At the rear of a low transport robot, an upright has to tie the chassis together across its width and support the front edges of two castor plates. Take x from the centre line and z from the ground. It stands on a floor plate 4.76 mm thick with its top at z 31.4, between side walls whose inner faces are at x ±294.

The castor plates lie at z 119, outward from x ±142, and under each a castor at x ±230, 80 mm behind the upright, can push up with 5 kN. A battery 278 mm wide slides through between them with its underside at z 74, on two rails 6.35 mm thick that cover x 112 to 142 on each side. Cable runs pass along the front face at about z 58 and must be held there. The yearly need is 500.

The battery needs a gap exactly where a cross member would like to be deep, so this becomes a plate with a wide notch. I cut it by laser from 4.76 mm S355 and weld it in.

The outer parts rise to z 119, right under the castor plates, and butt against the side walls. Castor load therefore goes through these outer parts into the walls. But each castor stands 68 mm inside the middle of its wall, so the two together also bend the low middle, with up to 5 kN x 68 mm = 340 N m. The notch is 284 mm wide, which leaves 3 mm on each side of the battery. Its floor is at z 67.65, so the battery rails rest on it and bring the battery to z 74.

That leaves a strip 36 mm high across the middle, welded to the floor along its foot. With 100 mm of the floor as its flange, its section modulus at the top edge is 2,200 mm³, so the 340 N m put about 154 MPa on it, under half the steel's yield of 355 MPa. Two tabs at x ±100 locate the plate in the floor before welding. Four 5 mm holes at z 47.6 take cable ties for the leads along the front.

The model, in build123d:

```python
"""Cross rib, drawn lying flat: y is the height above the ground, and z runs rearward from the front face."""

from build123d import *

SIDES = (1, -1)


def both(*points):
    """Each point and its twin across the centre line."""
    return [(s * x, y) for s in SIDES for x, y in points]


RIB_T = 4.76
BAR_T = 6.35
PLATE_T = 7.94
GROUND_GAP = 25
FLOOR_T, FLOOR_SUNK = RIB_T, 1.6  # the skirt, a strip welded round the floor, reaches so far below it to leave room for the weld
FLOOR_Z = GROUND_GAP + FLOOR_SUNK + FLOOR_T
SKIRT_TOP = 72
CASTOR_H = 119
TAB_L = 20
TAB_H = 4
RIB_X = 302  # outer face of the side ribs
RIB_IN = RIB_X - PLATE_T
WEB_X = 142
TIE_HOLE_X, TIE_HOLE_D, TIE_HOLE_DROP = (30, 100), 5, 12
UPRIGHTS = {"Side rib": (PLATE_T, (-260, 190, 320)), "Bulkhead": (RIB_T, (-265, 0, 265)), "Front rib": (RIB_T, (-100, 100)), "Cross rib": (RIB_T, (-100, 100)),
            "Keel": (PLATE_T, (-30, 235)), "Castor web": (RIB_T, (385, 505)), "Nose web": (RIB_T, (385, 505)), "Hinge cheek": (PLATE_T, (-20, 20)),
            "Isolator panel": (RIB_T, (-18, 18)), "Post web": (RIB_T, (0,))}
BATTERY_Z = SKIRT_TOP + 2


def holes(points, d, plane=Plane.XY, reach=400):
    """Through holes square to a plane."""
    with Locations(plane), Locations(*points):
        Cylinder(d / 2, reach, mode=Mode.SUBTRACT)


def slab(length, width, z0, z1, radius=0, at=(0, 0), mode=Mode.ADD, taper=0):
    with BuildSketch(Plane.XY.offset(z0), mode=Mode.PRIVATE) as outline:
        with Locations(at):
            RectangleRounded(length, width, radius) if radius else Rectangle(length, width)
    extrude(outline.sketch, amount=z1 - z0, taper=taper, mode=mode)


def profile(points, radius=0, plane=Plane.XY):
    """A sketch through corner points, anticlockwise, with its corners rounded."""
    with BuildSketch(plane, mode=Mode.PRIVATE) as outline:
        Polygon(*points, align=None)
        if radius:
            fillet(outline.vertices(), radius)
    return outline.sketch


def symmetric(half):
    return half + [(-x, y) for x, y in reversed(half)]


def upright(name, outline):
    """A plate of the frame with its tabs."""
    thickness, tabs = UPRIGHTS[name]
    extrude(profile(outline), amount=thickness, dir=(0, 0, 1))
    for u in tabs:
        slab(TAB_L, 2 * TAB_H, 0, thickness, 1, at=(u, FLOOR_Z))


def tie_holes(top):
    holes(both(*[(x, top - TIE_HOLE_DROP) for x in TIE_HOLE_X]), TIE_HOLE_D)


with BuildPart() as rib:
    upright("Cross rib", symmetric([(RIB_IN, FLOOR_Z), (RIB_IN, CASTOR_H), (WEB_X, CASTOR_H), (WEB_X, BATTERY_Z - BAR_T)]))
    tie_holes(BATTERY_Z - BAR_T - 8)

result = rib.part
```
